A rover's axle rolls and yaws freely under its frame. This block joins the two axes. Datum: where they cross, x along the axle, y along the roll axis, z up.

- Two axle beams along x: inner faces at y = ±23, tops at z = -14. Roll must stop on them at 20 degrees.
- Roll pivots: shoulder screws, 10 x 20 with M8 x 13 thread, in bushes whose flanges face the block at y = ±27.
- Yaw bearings 20 x 32 x 7 at z = -57 to -50 and -27 to -20, kept by a 1.2 mm circlip in a 33.7 groove.
- Frame's kingpin: flange top at z = -62; nut and collar up to 23.5 across, ending at z = -9; a 9 mm stem from z = -7.5 to 10.5, between the pivot screws' ends.
- Two 8 mm frame pins at y = ±29.45, tips at z = -54, stop yaw at 30 degrees with 22 N m.
- Encoder on top at z = 12: M3 at (14.5, 14.5) and (-14.5, -14.5).
- Springs: M5 eyes facing ±x at z = -15.5, pulling up to 360 N.
- Six a year.

Both stops can be faces of the block itself, which saves separate pieces. The neck is 43 mm long in y, so it passes between the beams with 1.5 mm on each side and meets the frame's pins at 30 degrees. Above it the head widens to 53.6 mm. Its ledges lie at z = -7.6, where their corners, 20 mm out, touch the beam tops at 20 degrees of roll.

I mill it from 6061. The bearing seat is bored from below in one cut up to a shoulder at z = -20, so both bearings share an axis. It is 0.01 mm under size for a light press. With a width of 40 mm, 4 mm of wall remains around it.

Each pivot screw's shoulder enters a 10 mm seat 4 mm deep, so the thread does not carry the shear. The M5 spring threads go through 6 mm of wall.

A pin touches only 6 mm of the neck's height, with 22 / 0.0147 = 1,500 N. Full pull will mark the aluminium there, which I accept.

CAD program (FreeCAD, mm):

```python
"""Roll block. Rocks between the pillow blocks and holds the yaw bearings."""

import math
import FreeCAD as App
import Part
from FreeCAD import Vector

PITCH = {2.5: 0.45, 3: 0.5, 4: 0.7, 5: 0.8, 6: 1, 8: 1.25}
LEAD = 0.5  # lead-in chamfer of seats
SEAT_PRESS = 0.01
BEAM = 25
BEAM_Y = 35.5
BEAM_LOW = 13
BEAM_TOP = BEAM_LOW + BEAM
ROLL_Z = 52
ROLL_RANGE = 20
PILLOW_W = 14
PILLOW_H = ROLL_Z - BEAM_TOP
ROLL_BUSH = (10.03, 14, PILLOW_W, 18, 1.5)  # bore, seat, length, flange, flange thickness
TRUNNION_SEAT = 4
BLOCK_W, BLOCK_NECK, BLOCK_LOW, BLOCK_TOP, BLOCK_BORE = 40, 43, -60, 12, 28
BLOCK_CORNERS = (5, 1)  # neck, head
BLOCK_L = 2 * (BEAM_Y - PILLOW_W / 2 - ROLL_BUSH[4] - 0.2)
LEDGE = -(PILLOW_H - BLOCK_W / 2 * math.sin(math.radians(ROLL_RANGE))) / math.cos(math.radians(ROLL_RANGE))  # meets the beams at full roll
YAW_BEARING, YAW_BEARINGS_AT = (20, 32, 7), (-57, -27)  # 6804
YAW_SEAT = YAW_BEARINGS_AT[1] + YAW_BEARING[2]
YAW_CLIP = (33.7, 1.2)
SENSOR_SCREWS = [(14.5, 14.5), (-14.5, -14.5)]
ANCHOR_Z = -15.5
X, Y, Z = Vector(1, 0, 0), Vector(0, 1, 0), Vector(0, 0, 1)


def rounded_box(width, length, radius, low, high):
    """A centred box from low to high with rounded upright edges."""
    box = Part.makeBox(width, length, high - low, Vector(-width / 2, -length / 2, low))
    upright = [e for e in box.Edges if e.BoundBox.ZLength > (high - low) / 2]
    return box.makeFillet(radius, upright)


def bore(shape, place, way, diameter, depth, lead=0):
    """Cuts a hole down from place, against way."""
    down = way * -1
    shape = shape.cut(Part.makeCylinder(diameter / 2, depth, place, down))
    if lead:
        shape = shape.cut(Part.makeCone(diameter / 2 + lead, diameter / 2, lead, place, down))
    return shape


def drilled_for(size, depth):
    """How deep the tap drill goes for a blind thread."""
    return depth + 2 * PITCH[size]


def tapped(shape, place, way, size, depth):
    shape = bore(shape, place, way, size, depth)
    return bore(shape, place, way, size - PITCH[size], drilled_for(size, depth))


ANCHOR_SEATS = [(Vector(s * BLOCK_W / 2, 0, ANCHOR_Z), X * s) for s in (1, -1)]

head = rounded_box(BLOCK_W, BLOCK_L, BLOCK_CORNERS[1], LEDGE, BLOCK_TOP)
neck = rounded_box(BLOCK_W, BLOCK_NECK, BLOCK_CORNERS[0], BLOCK_LOW, LEDGE)
block = head.fuse(neck).removeSplitter()

block = bore(block, Vector(0, 0, BLOCK_TOP), Z, BLOCK_BORE, BLOCK_TOP - BLOCK_LOW)
block = bore(block, Vector(0, 0, BLOCK_LOW), Z * -1, YAW_BEARING[1] - SEAT_PRESS, YAW_SEAT - BLOCK_LOW, LEAD)
block = bore(block, Vector(0, 0, YAW_BEARINGS_AT[0]), Z, YAW_CLIP[0], YAW_CLIP[1] + 0.1)
for s in (-1, 1):
    trunnion = Vector(0, s * BLOCK_L / 2, 0)
    block = bore(block, trunnion, Y * s, 10, TRUNNION_SEAT, LEAD)
    block = bore(block, trunnion, Y * s, 8, BLOCK_L / 2)
for x, y in SENSOR_SCREWS:
    block = tapped(block, Vector(x, y, BLOCK_TOP), Z, 3, 7)
for place, way in ANCHOR_SEATS:
    block = bore(block, place, way, 5, BLOCK_W / 2)

result = block.removeSplitter()
Part.show(result)
```
